Wanted: the lower suspension arm for all four corners of a small research car, 400 a year. The datum is the inner pivot axis, with y outward and x along the axis from the arm's middle.

- The inner pivot is a 3 mm steel pin between two blocks 32.4 mm apart.
- The outer pivot is a 3 mm pin, 14 mm long, at y 42. It is held in an upright's lug 8 mm wide.
- The damper's lower ball sits at y 26, x 19 or x −19 depending on the corner. It is 6 mm high and takes an M3 screw.
- The arm swings 4° down and 6.7° up. An adjustable stop must end the downward swing on the chassis plate.
- That plate lies 5 mm below the pivot axis and reaches out to y 13.
- Worst load: 43 N upward at the outer pin, with 73 N back from the damper.
- Indoor dust, no lubrication.

Acetal runs dry on steel pins, so the arm needs no bushes. It is milled from plate, and its pin holes are reamed in line at 3.1 mm.

The chassis limits the thickness. At 4° droop a 7 mm arm still clears the plate's edge by 0.6 mm. An M3 set screw through the arm at y 9 lands on the plate first and sets the stop.

The damper pushes on one side, so the arm is 32 mm wide at the inner pin to resist twisting. Both sides have an M3 thread at y 26, and one shape fits every corner. The outer end is a fork with an 8.2 mm gap for the lug.

A 20 x 11 mm window leaves two webs 6 mm wide. With the twist, the web beside the damper carries some 68 N from the pivot. At 17.5 mm that is 1.2 N m on 49 mm³, or 24 MPa, well under half of acetal's yield strength.

The part in build123d (millimetres):

```python
"""Lower arm."""

from build123d import *

PITCH = {2: 0.4, 3: 0.5, 4: 0.7}
ARM_L = 42
DROOP_SCREW = (13, 9)
ARM_HALF, ARM_T, FORK_HALF, LUG_HALF, ARM_DAMPER = 16, 7, 7.5, 4, 26
PIN_D = 3
X = Vector(1, 0, 0)
Z = Vector(0, 0, 1)
UP = (Align.CENTER, Align.CENTER, Align.MIN)
SIDES = (1, -1)


def rod(at, along, d, length, mode=Mode.ADD):
    """A cylinder from a point along a direction."""
    with Locations(Plane(origin=at, z_dir=along)):
        Cylinder(d / 2, length, align=UP, mode=mode)


def drill(at, along, d, depth):
    rod(at, along, d, depth, Mode.SUBTRACT)


def tap(at, along, depth, d=3):
    """A blind thread, with the tap drill two pitches deeper."""
    drill(at, along, d, depth)
    drill(at, along, d - PITCH[d], depth + 2 * PITCH[d])


def outline(points, mode=Mode.ADD):
    """A polygon in the open sketch; a third number rounds that corner."""
    flat = [p[:2] for p in points]
    if sum(a[0] * b[1] - a[1] * b[0] for a, b in zip(flat, flat[1:] + flat[:1])) < 0:
        flat.reverse()
    face = Face(Wire.make_polygon(flat))
    for x, y, *radius in points:
        if radius and radius[0]:
            face = face.fillet_2d(radius[0], [face.vertices().sort_by_distance((x, y, 0))[0]])
    add(face, mode=mode)


end, fork = ARM_L + ARM_T / 2, LUG_HALF + 0.1
with BuildPart() as arm:
    with BuildSketch():
        half = [(8, 5, 2), (8, -ARM_T / 2, 1), (ARM_HALF, -ARM_T / 2, 1), (ARM_HALF, 30, 2), (FORK_HALF, 36, 3), (FORK_HALF, end, 1), (fork, end, 0.5), (fork, 33, 1.7)]
        outline(half + [(-x, y, *r) for x, y, *r in reversed(half)])
        with Locations((0, 15)):
            RectangleRounded(20, 11, 3, mode=Mode.SUBTRACT)
    extrude(amount=ARM_T / 2, both=True)
    for y in (0, ARM_L):
        drill((-ARM_HALF, y, 0), X, PIN_D + 0.1, 2 * ARM_HALF)
    for s in SIDES:
        tap((s * ARM_HALF, ARM_DAMPER, 0), -X * s, 7)
    drill((*DROOP_SCREW, ARM_T / 2), -Z, 3, ARM_T)

result = arm.part
```
